Each wheel axle of a pool robot is turned by a toothed belt. The pulley for it also has to serve as the axle's journal in two bushes. Distances run outward from the robot's middle.
- Belt: T10, 20 mm wide, from 144 to 164 mm. The driving pulley has 15 teeth, and the axle turns at the same speed.
- Hexagonal shaft: 11.6 mm across flats at 133.3 mm, narrowing outward by 0.52° a side. Its flange ends at 133.3 mm, the wheel's hub begins at 175.6 mm, and the pulley is clamped between them.
- Acetal bushes, 17.3 mm bore: 133.6 to 140.8 and 167 to 174.2 mm.
- A loose ring at 164.6 to 166.8 mm guides the belt's outer edge. With it off, the belt must slide free.
- Up to 2.4 N m and 100 N of belt pull, in sandy water.
- 120,000 a year.

At 120,000 a year, teeth, journals and hexagon should all come from one moulding. Glass-filled PBT is stiff and swells far less in water than nylon, so the teeth keep their pitch and the journals their fit.

There are 15 teeth, 45.9 mm over the tips. Only the inner side has a fixed flange, 54 mm across. The outer side stays open for the belt. Behind the teeth the body is pocketed, with five 2 mm ribs to the hub, which avoids a thick lump that would sink and distort the tooth form.

The hub runs from 133.3 to 175.6 mm, so wheel and shaft flange clamp it endwise. It is 17 mm across at the bushes. The hexagonal hole has 0.15 mm of play and leaves about 1.65 mm of wall at its corners. As a 17 x 13.6 mm tube the hub sees only 4 MPa at 2.4 N m.

The part in CadQuery (millimetres):

```python
"""Axle pulley."""

import math
import cadquery as cq

DRAFT, SLIM = 1, 0.6  # degrees; SLIM on deep walls, ribs and bores
PULLEY_END_X = 175.6
WHEEL_X = 179
BELT_X = (144, 164)
PITCH = 10
PULLEY_TEETH = 15
BELT_LAND = -0.925
BELT_TOOTH = -3.425
PITCH_R = PULLEY_TEETH * PITCH / (2 * math.pi)
FLANGE_R = 27
FLANGE_X = (141, 143.5)
JOURNAL_D = 17
STUB_X = (130.3, 133.3)
STUB_HEX = 11.6


def lean(height, draft=SLIM):
    return height * math.tan(math.radians(draft))


def polar(r, angle):
    return r * math.cos(math.radians(angle)), r * math.sin(math.radians(angle))


def turned(profile):
    """The (radius, z) outline revolved about z."""
    return cq.Workplane("XZ").polyline(profile).close().revolve(360, (0, 0, 0), (0, 1, 0))


def toothed(plane, by):
    """The outline of a T10 pulley, 45.9 over the tips, with a gap on x."""
    tip, root, step = PITCH_R + BELT_LAND + by, PITCH_R + BELT_TOOTH - 0.3 + by, 360 / PULLEY_TEETH
    floor, mouth = 4.9 - 2.5 * by, 7.7 - 2.5 * by  # half angles of a gap
    outline = plane.moveTo(*polar(root, floor))
    for k in range(PULLEY_TEETH):
        outline = (
            outline.lineTo(*polar(tip, k * step + mouth))
            .threePointArc(polar(tip, (k + 0.5) * step), polar(tip, (k + 1) * step - mouth))
            .lineTo(*polar(root, (k + 1) * step - floor))
            .lineTo(*polar(root, (k + 1) * step + floor))
        )
    return outline.close()


def pulley_rim():
    """Toothed rim on a flange, with five ribs toward the hub."""
    end = BELT_X[1] + 0.6
    flange = turned([
        (0, FLANGE_X[0]),
        (FLANGE_R, FLANGE_X[0]),
        (FLANGE_R, FLANGE_X[1] - 0.8),
        (PITCH_R - 0.5, FLANGE_X[1]),
        (0, FLANGE_X[1]),
    ])

    root = toothed(cq.Workplane("XY", origin=(0, 0, FLANGE_X[1])), 0.1)
    teeth = toothed(root.workplane(offset=end - FLANGE_X[1]), -0.1).loft(ruled=True)

    bore_r, depth = PITCH_R - 6.2, end + 1 - FLANGE_X[1]
    bore = cq.Solid.makeCone(bore_r, bore_r + lean(depth, DRAFT), depth, cq.Vector(0, 0, FLANGE_X[1]))
    rim = flange.union(teeth).cut(cq.Workplane(obj=bore))

    inner, outer = 6.8, PITCH_R - 5
    height = end - 3 - FLANGE_X[1]
    k = lean(height)
    rib = (
        cq.Workplane("XY", origin=((inner + outer) / 2, 0, FLANGE_X[1]))
        .rect(outer - inner, 2)
        .workplane(offset=height)
        .rect(outer - inner - 2 * k, 2 - 2 * k)
        .loft(ruled=True)
    )
    for n in range(5):
        rim = rim.union(rib.rotate((0, 0, 0), (0, 0, 1), 36 + 72 * n))
    return rim


def stub_hex(start, end, play=0):
    """The stub axle's hexagon, which tapers outward."""
    def corners(x):
        return 2 * (STUB_HEX + play - 2 * lean(x - STUB_X[1], 0.52)) / math.sqrt(3)

    return (
        cq.Workplane("XY", origin=(0, 0, start))
        .polygon(6, corners(start))
        .workplane(offset=end - start)
        .polygon(6, corners(end))
        .loft(ruled=True)
    )


def make_axle_pulley():
    hub = turned([
        (0, STUB_X[1]),
        (JOURNAL_D / 2 - 0.6, STUB_X[1]),
        (JOURNAL_D / 2 - 0.07, STUB_X[1] + 0.6),
        (JOURNAL_D / 2, FLANGE_X[0]),
        (JOURNAL_D / 2 + 0.22, FLANGE_X[1]),
        (JOURNAL_D / 2 - 0.08, PULLEY_END_X - 0.6),
        (JOURNAL_D / 2 - 0.7, PULLEY_END_X),
        (0, PULLEY_END_X),
    ])
    return pulley_rim().union(hub).cut(stub_hex(STUB_X[1] - 1, WHEEL_X, 0.15))


result = make_axle_pulley()
```
